- One on each side of a servo, holding it to the chassis of a small robot; the same part must fit left and right.
- Datum: servo axis for y, chassis top for height, servo's side face for depth, mm.
- Servo side: M2.5 threads at y 4 and 28, height 3.
- Chassis: vertical M2 screws 2.5 out from the servo's side, at y 10, 22 and 38. The first two go on up into standoffs 5 long.
- Those standoffs carry a side plate whose underside is at height 10 and top at 12.5.
- On one side a power socket sits in a notch of that plate, open toward the servo. Its near face is 5.15 out, centred on y 16, and something must stop it sliding out.
- The other side's plate has no socket there, but a free slot, also centred on y 16 and open toward the servo: 6 wide, with a round end 6.3 out.
- A servo stall of 3.8 N m puts 133 N fore and aft on each.
- 20 a year.

Screws cross this part in two directions, so it is a solid bar: 6061-T6, milled on its side from 5 mm thickness and then cross-drilled. The 5 mm puts the vertical screws in the middle, with 1.4 mm of metal on either side.

The bar is 5 high under the standoffs, which sets the side plate at height 10. Round bosses 6 across surround the two servo screws, where each takes about 67 N in a stall. Behind y 33 the bar drops to 3 mm for the last chassis screw.

A fin 3 wide rises at y 16 to height 12.5, level with the plate's top. Its outer face stands 0.15 mm from the socket and closes the notch, so no extra clip is needed. On the other side the fin stands free in the plate's slot, with 1.5 mm on either side and 0.7 mm at its outer corners, where the slot's end is round. The profile doesn't depend on the side, so one part serves both.

The model, in build123d:

```python
"""Servo bracket. Lies along x, upright along y; its fin keeps the power inlet in its notch."""

from build123d import *

THICK = 3
MEDIUM = 2.5
M2_CLEAR = 2.2
M25_CLEAR = 2.7
EAR = 4.5  # width of an ear round an M2 screw
Z_ARM = 6
Z_BOW = Z_ARM + THICK
Z_BOW_TOP = Z_BOW + THICK
FRONT_POST = 15
POST = 10
Z_HORN_PLATE = Z_BOW_TOP + FRONT_POST
Z_HORN = Z_HORN_PLATE + THICK
Z_SERVO = Z_HORN + 2
Z_SLIDER = 31
Z_RAIL = Z_SLIDER + THICK
Z_FLOOR = Z_RAIL + 6  # top of the chassis
SERVO_SIDE_Y = (4, 28)
SERVO_SIDE_Z = (11, 23)
BRACKET_T, BRACKET_H, BRACKET_BOSS, BRACKET_STEP, BRACKET_TAIL, FIN_T = 5, 5, 6, 33, 3, 3
PRONG_Y, TAIL_Y, FIN_Y = (10, 22), 38, 16  # along the bracket: two posts, last screw, fin
UP = (Align.CENTER, Align.CENTER, Align.MIN)


def inside_corners(sketch):
    """The corners at which a flat outline turns into its metal."""
    face, found = sketch.face(), []
    for corner in face.vertices():
        at = Vector(corner)
        ways = [way * (edge % end) for edge in face.edges() for end, way in ((0, 1), (1, -1)) if (edge @ end - at).length < 1e-4]
        between = ways[0] + ways[1]
        if between.length > 0.2 and not face.is_inside(at + between.normalized() * 0.05):
            found.append(corner)
    return found


def holes(places, d):
    """Takes round holes out of the open sketch."""
    with Locations(*places):
        Circle(d / 2, mode=Mode.SUBTRACT)


screw_z = Z_SERVO + SERVO_SIDE_Z[0] - Z_FLOOR
with BuildPart() as bracket:
    with BuildSketch() as side:
        with Locations((SERVO_SIDE_Y[0], 0)):
            Rectangle(BRACKET_STEP - SERVO_SIDE_Y[0], BRACKET_H, align=(Align.MIN, Align.MIN))
            Rectangle(TAIL_Y + EAR / 2 - SERVO_SIDE_Y[0], BRACKET_TAIL, align=(Align.MIN, Align.MIN))
        with Locations(*[(y, screw_z) for y in SERVO_SIDE_Y]):
            Circle(BRACKET_BOSS / 2)
        with Locations((FIN_Y, 0)):
            Rectangle(FIN_T, POST + MEDIUM, align=(Align.CENTER, Align.MIN))
        fillet(inside_corners(side), 1.5)
        holes([(y, screw_z) for y in SERVO_SIDE_Y], M25_CLEAR)
    extrude(amount=BRACKET_T)
    with Locations(*[Location((y, 0, BRACKET_T / 2), (-90, 0, 0)) for y in (*PRONG_Y, TAIL_Y)]):
        Cylinder(M2_CLEAR / 2, BRACKET_BOSS, align=UP, mode=Mode.SUBTRACT)

result = bracket.part
```
